Two arms of a fishing reel's rotor have open pockets, and one cover design should close both; that makes 200,000 a year. Take the bail's pivot as datum, with heights measured outward from the spool axis: the arm runs 30.5 mm aft, 20.8 mm wide at its end, with its rim at 27.5 and a hole for a 2 mm screw 22.5 aft and 2.8 to one side. A bail hub turns at each pivot, from 29.2 outward, above a fixed round nose of 8.8 mm radius that ends at 29. On the first arm the hub's radius is 8.8 mm too, and the open bail's arm lies over the cover with its underside at 31.8; on the other arm the hub reaches only about 6.6 mm aft. In the first arm a 1.2 mm wire slides fore and aft 6.3 mm to that same side, its centre at 24.85, and must not lift; the other pocket is empty down to 24. Line sweeps past, and it gets wet.

The cover carries almost no load, so it is moulded in ABS. Its outside is part of a 20 mm radius cylinder with its crown at 31.1 mm, which gives passing line a smooth surface and clears the open bail's arm by 0.7 mm. The wall is about 1.2 mm.

A concave front edge leaves 0.25 mm round the 8.8 mm hub. Round the smaller hub the gap is about 2.5 mm, and as the cover has no front wall, a slit up to 0.9 mm high stays open there above the arm's nose, where line can catch. A front wall can't close it, as the bail's spring crosses that edge in the first arm and reaches up to 29.15. So the designer of the smaller hub is asked to fill it out to 8.8 mm radius from 29.2 to 31.1, which leaves 0.25 mm there too. It is part of a zinc casting that balances the bail's roller and its arm, so the 1 g or so that this adds must come off the casting's outer face.

One screw holds the cover, through a 5.8 mm boss. Its head is 1.6 mm high on a seat at 28.9, so it ends at 30.5, below the crown. The surface falls away to the side, and on a seat at 29.2 the head would stand about 0.1 mm proud there; this seat sinks it by 0.2 mm.

A rib 1.1 mm wide and 11 mm long reaches into the pocket and stops 0.15 mm above the sliding wire, so the wire can move but not lift. In the other arm the rib hangs in the empty pocket, so one mould serves both sides.

The part in CadQuery (millimetres):

```python
"""Arm cover."""

from math import cos, radians, sin, sqrt
import cadquery as cq

CLEAR = 2.2
ARM_R = 8.8
ARM_L = 30.5
ARM_END = 10.4
RIM_H = 27.5
ARM_SCREW = (22.5, 2.8)
ARM_SCREW_H = 28.9  # sinks the screw's head below the curved top
COVER_CROWN_H = 31.1
COVER_R = 20
TRIP_D = 1.2
TRIP_V = 6.3
TRIP_H = 24.85

COVER_X = 5.5  # the cover's end towards the nose
NOSE_R = ARM_R + 0.25


def nose_end(inset=0):
    """Where the arm's round nose meets its straight side."""
    r = ARM_R - inset
    return r * cos(radians(95)), r * sin(radians(95))


def crown(r, length):
    """The round bar along the arm that shapes the cover's top."""
    return cq.Workplane("YZ").center(0, COVER_CROWN_H - COVER_R).circle(r).extrude(length)


rim = cq.Workplane("XY", origin=(0, 0, RIM_H))

inset = 1.25
x, y = nose_end(inset)
hollow = (
    rim.polyline([(x, -y), (ARM_L - inset, inset - ARM_END), (ARM_L - inset, ARM_END - inset), (x, y)])
    .close()
    .extrude(4)
    .intersect(crown(COVER_R - 1.2, ARM_L))
    .cut(rim.center(*ARM_SCREW).circle(5.8 / 2).extrude(COVER_CROWN_H - RIM_H))
)

x, y = nose_end()
side_y = y + (COVER_X - x) * (ARM_END - y) / (ARM_L - x)
nose_y = sqrt(NOSE_R**2 - COVER_X**2)
cover = (
    rim.moveTo(COVER_X, nose_y)
    .threePointArc((NOSE_R, 0), (COVER_X, -nose_y))
    .lineTo(COVER_X, -side_y)
    .lineTo(ARM_L, -ARM_END)
    .lineTo(ARM_L, ARM_END)
    .lineTo(COVER_X, side_y)
    .close()
    .extrude(4, taper=1)
    .intersect(crown(COVER_R, ARM_L + 1))
    .cut(hollow)
)

# keeps the sliding wire from lifting
rib = (
    cq.Workplane("XY", origin=(15.5, TRIP_V, TRIP_H + TRIP_D / 2 + 0.15))
    .rect(11, 1.1)
    .extrude(3.7, taper=-0.6)
)
cover = cover.union(rib)

screw_hole = rim.center(*ARM_SCREW).circle(CLEAR / 2).extrude(COVER_CROWN_H - RIM_H)
screw_head = (
    cq.Workplane("XY", origin=(*ARM_SCREW, ARM_SCREW_H))
    .circle(4 / 2)
    .extrude(COVER_CROWN_H - ARM_SCREW_H)
)
cover = cover.cut(screw_hole).cut(screw_head)

result = cover
```
